- Valve on the emptying port of a hand vacuum's dust bin. It stays shut while the vacuum cleans and opens when an emptying station draws from outside.
- Datum: port centre, on the bin's curved outside, radius 41.5 mm with a 0.5° taper.
- Port: 26 mm along the bin and about 11.6 mm round it.
- Inside pressure: down to 30 kPa below the room. Station: about 3 kPa, drawing outward.
- A duct meets the bin here when the vacuum is docked. Its side walls are 34 mm apart outside and 30.6 inside, and their edges stand 0.8 mm off the bin. So do the edge of its roof, 7.2 to 9.5 mm from the datum on the upper side, and a sill, 8.6 to 11.3 mm from it on the lower side. The vacuum weighs about 1 kg and sits there by its weight alone: its latch has 0.35 mm of play. The joint must be airtight, yet part freely when the vacuum is lifted away.
- Dust, hair and grit pass through. 150,000 a year.

The flap must be stiff inward and limp outward, and seal a duct as well. One compression-moulded rubber patch, glued to the bin, does all three, provided that the duct and its sill are cut back by 1 mm, which is asked of their designers.

Its frame is 1.2 mm thick. The duct stands 0.8 mm off the bin, so a plain frame would have to be squeezed by 0.4 mm, a third. In rubber of 3 MPa that takes about 1 MPa on 230 mm² of edges, or 230 N, and the vacuum brings 10 N: it would stand up on the frame, and the joint could leak. So the frame has a lip along the duct's edges, 0.4 mm thick and 1.7 mm long, that leans outward at 45° and stands 1.2 mm proud. A longer one would bend out past the duct's side walls, which are 1.7 mm thick. The lip is undercut, and bends to leave the mould.

Duct and sill are to be cut back from 0.8 to 1.8 mm off the bin, which leaves 0.6 mm over the frame. The roof's edge then lies 8.4 to 10.6 mm from the datum and the sill 9.3 to 12 mm, and the lip's tip meets them at about 9.4 and 10.1 mm. They bend the lip by 0.6 mm. It is about 100 mm round, so its stiffness is 3 x 100 x 0.4³ / (4 x 1.7³) = 1 N/mm across the lip, and at its slant 0.6 mm takes about 1.2 N. The corners have to stretch and may double that, still far less than the vacuum's 10 N. If the vacuum rises by its latch's 0.35 mm, the lip still bears on the duct, and the station's draught presses it on. The frame is 36 x 23 mm, wider than the duct.

Inside it, a 1 mm gap on three sides frees a tongue 28.2 mm wide. The tongue laps the port by 1 mm at the sides and 1.5 mm at its tip, so suction pulls it onto the bin's wall. It is 3.2 mm thick. At 30 kPa over an 11.6 mm span it sags by about 0.9 mm, taking a rubber stiffness of 3 MPa. At 1.2 mm it would sag 19 times as much and be drawn in.

Only a 3 mm strip at the root stays at 1.2 mm, as a hinge that 3 kPa can bend. Of this strip 1.7 mm lies over the port, and at 30 kPa it lets the tongue's root sink by about 0.4 mm, which the tongue's laps allow. The opening angle is to be tested.

CAD program (build123d, mm):

```python
"""Bin flap. A patch on the bin: a lip on its frame seals on the duct, and the tongue inside it opens when the station draws.
The tongue is thick but for its hinge, so that the unit's own suction cannot draw it into the bin.
The origin is on the bin's axis: z points out through the port's centre, which is 41.5 from it, and x runs along the bin toward its wider end."""

from build123d import *

DRAFT = 0.5
DUCT_X = -81
DUCT_W = 34
CUP_R = 41.9
CUP_X0 = -104
CUP_X1 = -40
BIN_FLAP_T, BIN_DOOR_T, BIN_HINGE = 1.2, 3.2, 3  # the bin flap's frame and hinge, its thick tongue, and the hinge's length
LIP_T, LIP_H = 0.4, 1.2  # the lip's thickness, and how far it stands proud of the frame
LIP_X = [(-14.3, 41.7), (14.1, 41.7), (18.1, 45.7), (-18.3, 45.7)]  # x and radius of the room inside the lip, toward the duct's side walls; uneven for the bin's taper
LIP_Y = [(-5, 40), (6, 40), (15, 46), (-14, 46)]  # y and z of that room, toward the duct's roof (-y) and the sill
PLANES = {"Z": (Plane.XY, 1), "X": (Plane.YZ, 1), "Y": (Plane.XZ, -1)}  # sketches are in x-y, y-z and x-z


def rect(x0, x1, y0, y1, radius=0):
    with BuildSketch() as sketch, Locations(((x0 + x1) / 2, (y0 + y1) / 2)):
        if radius:
            RectangleRounded(abs(x1 - x0), abs(y1 - y0), radius)
        else:
            Rectangle(abs(x1 - x0), abs(y1 - y0))
    return sketch.face()


def patch(at, length, width, radius=0):
    return rect(at[0] - length / 2, at[0] + length / 2, at[1] - width / 2, at[1] + width / 2, radius)


def discs(diameter, places):
    with BuildSketch() as sketch, Locations(*(p[:2] for p in places)):
        Circle(diameter / 2)
    return sketch.faces()


def disc(diameter, at=(0, 0)):
    return discs(diameter, [at])[0]


def prism(sketch, start, end, taper=DRAFT, on="Z", blend=0):
    """A sketch drawn along an axis from start to end, narrowing by its draft; blend rounds the far edge."""
    plane, sign = PLANES[on]
    base, way, solids = plane.offset(sign * start), plane.z_dir * sign * (end - start), []
    for face in [f for item in (sketch if isinstance(sketch, list) else [sketch]) for f in item.faces()]:
        solid = Solid.extrude(base * face, way)
        if taper:
            solid = solid.draft([f for f in solid.faces() if abs(f.normal_at().dot(plane.z_dir)) < 0.5], Plane(base.origin, z_dir=way), taper)
        if blend:
            solid = solid.fillet(blend, solid.faces().sort_by(Axis((0, 0, 0), way))[-1].edges())
        solids.append(solid)
    return solids[0] if len(solids) == 1 else solids


def pad(*args, **words):
    add(prism(*args, **words))


def pocket(*args, **words):
    add(prism(*args, **words), mode=Mode.SUBTRACT)


def trim(*args, **words):
    add(prism(*args, **words), mode=Mode.INTERSECT)


def outline(points, by=0):
    """A polygon, moved outward by so much."""
    with BuildSketch() as sketch:
        Polygon(*points, align=None)
        if by:
            offset(amount=by, kind=Kind.INTERSECTION)
    return sketch.face()


def flare(by):
    """The room inside the lip, whose four sides lean outward at 45 degrees to the bin, moved outward by so much."""
    with BuildPart() as part:
        with BuildSketch():
            add(outline(LIP_X, by))
        revolve(axis=Axis.X)
        trim(outline(LIP_Y, by), -25, 25, 0, "X")
    return part.part


ends, root = (CUP_X1 - DUCT_X, CUP_X0 - DUCT_X), -6.8
tongue = rect(-14.1, 14.1, -9, 7.5, 1)
# The lip that the duct's edges bend, rooted 0.1 deep in the frame
with BuildPart() as lip:
    pad(disc(2 * (CUP_R + BIN_FLAP_T + LIP_H)), *ends, on="X")
    pocket(disc(2 * (CUP_R + BIN_FLAP_T - 0.1)), *ends, on="X")
    add(flare(LIP_T), mode=Mode.INTERSECT)
    add(flare(0), mode=Mode.SUBTRACT)
with BuildPart() as part:
    pad(disc(2 * (CUP_R + BIN_FLAP_T)), *ends, on="X")
    add(prism(disc(2 * (CUP_R + BIN_DOOR_T)), *ends, on="X") & prism(tongue & rect(-20, 20, root + BIN_HINGE, 20), CUP_R - 5, CUP_R + 5, 0))
    pocket(disc(2 * CUP_R), *ends, on="X")
    trim(patch((0, 0), DUCT_W + 2, 23, 2), CUP_R - 5, CUP_R + 5, 0)
    pocket(rect(-15.1, 15.1, root, 8.5, 2) - tongue, CUP_R - 5, CUP_R + 5, 0)
    add(lip.part)

result = part.part
```
